In a bench centrifuge the motor rises through the deck into the middle of the spinning tubes. It needs a cover that keeps spilled samples off it and wipes clean with ethanol.

Heights are above the deck, radii from the motor's axis, in mm:
- Deck: flat, with a kerb out to radius 31.3, 2.5 high. Screws of 2.9 x 8 come up through the 2.2 deck at radius 24.5 on two opposite sides, inside rings of 6.1 bore, 1.2 high.
- Motor carrier: out to radius 16.6, top at 13.7; screw heads inside radius 10.5 up to 15.8. All of it sways 1.4 sideways and 1.2 up.
- Hub: an 11.5 collar enters from above. Its flange, radius 14.2, has its underside at 26.2. A key reaches a screw in the collar from the side, at height 24.
- Tubes pass at radius 37 at height 9, and radius 27 at height 22.

Volume: 30,000 a year.

The free space between carrier and tubes is a cone with a neck, and the cover takes that shape: radius 36.5 mm on the deck, 19.6 mm at 15 mm height, then a nearly straight neck to 22 mm. Its slopes shed liquid outward, and its foot stands outside the kerb, so whatever creeps under the edge meets a second barrier.

The hub's collar enters through a 22 mm hole, over 5 mm clear all round, more than the motor sways. A lip raised 0.7 mm round the hole stops liquid on the top from running in, and the hub's flange overhangs it by 1.6 mm. The lip ends at 22.7 mm, so a thin key still passes over it to the screw at 24.

ABS, injection moulded with a wall of about 1.6 mm, comes straight off its core. Two bosses inside, 5.8 mm across, drop into the deck's rings and take the screws from below. No screw head shows where users wipe.

The model, in CadQuery:

```python
"""Motor cover. The motor's axis is z; the deck's top, the brief's zero height, is at z = 45."""

import math
import cadquery as cq

DRAFT = 1
FINE_DRAFT = 0.6
DECK_ROWS = [(24, 49.5, 81.5, 57), (45, 34, 70.5, 53)]
DECK_Z = DECK_ROWS[1][0]
BOSS_D = 6.2
PILOT_D = 2.25
CONE_R, NECK_R, NECK_Z, CONE_TOP, CONE_WALL = 36.5, 19.6, 60, 67, 1.6
CONE_HOLE_R, CONE_LIP_Z, CONE_SCREWS = 11, CONE_TOP + 0.7, [(24.5, 0), (-24.5, 0)]


def peg(x, y, z, d, height, draft=DRAFT):
    """A drafted round of diameter d at its free end, standing up (or hanging down) from z."""
    root = d / 2 + abs(height) * math.tan(math.radians(draft))
    return cq.Solid.makeCone(root, d / 2, abs(height), cq.Vector(x, y, z), cq.Vector(0, 0, height))


def pilots(places, z, depth):
    """Holes for thread-forming screws, with their mouths at z."""
    return [peg(x, y, z, PILOT_D, depth, FINE_DRAFT) for x, y in places]


r, neck, w, hole = CONE_R, NECK_R, CONE_WALL, CONE_HOLE_R
bosses = (
    cq.Workplane("XY")
    .workplane(offset=DECK_Z)
    .pushPoints(CONE_SCREWS)
    .circle(BOSS_D / 2 - 0.2)
    .extrude(15, taper=-FINE_DRAFT)
)
for pilot in pilots(CONE_SCREWS, DECK_Z, 15):
    bosses = bosses.cut(pilot)
bosses = bosses.intersect(
    cq.Workplane(obj=cq.Solid.makeCone(r - w / 2, neck - w, NECK_Z - DECK_Z, cq.Vector(0, 0, DECK_Z)))
)

points = [
    (r, DECK_Z), (r - 0.05, DECK_Z + 0.6), (neck, NECK_Z), (neck - 0.15, CONE_TOP), (hole + 1.6, CONE_TOP), (hole + 1.2, CONE_LIP_Z),
    (hole, CONE_LIP_Z), (hole + 0.05, CONE_TOP - w), (neck - w - 0.1, CONE_TOP - w), (neck - w, NECK_Z - 0.7), (r - 1.9, DECK_Z),
]
section = cq.Sketch().polygon(points + points[:1])
for corner, radius in (((neck, CONE_TOP), 2), ((neck - w, CONE_TOP - w), 0.5), ((neck, NECK_Z), 1)):
    section = section.reset().vertices(cq.selectors.NearestToPointSelector((*corner, 0))).fillet(radius)
section = section.reset()

cone = cq.Workplane("XZ").placeSketch(section).revolve(360, (0, 0, 0), (0, 1, 0))

result = cone.union(bosses)
```
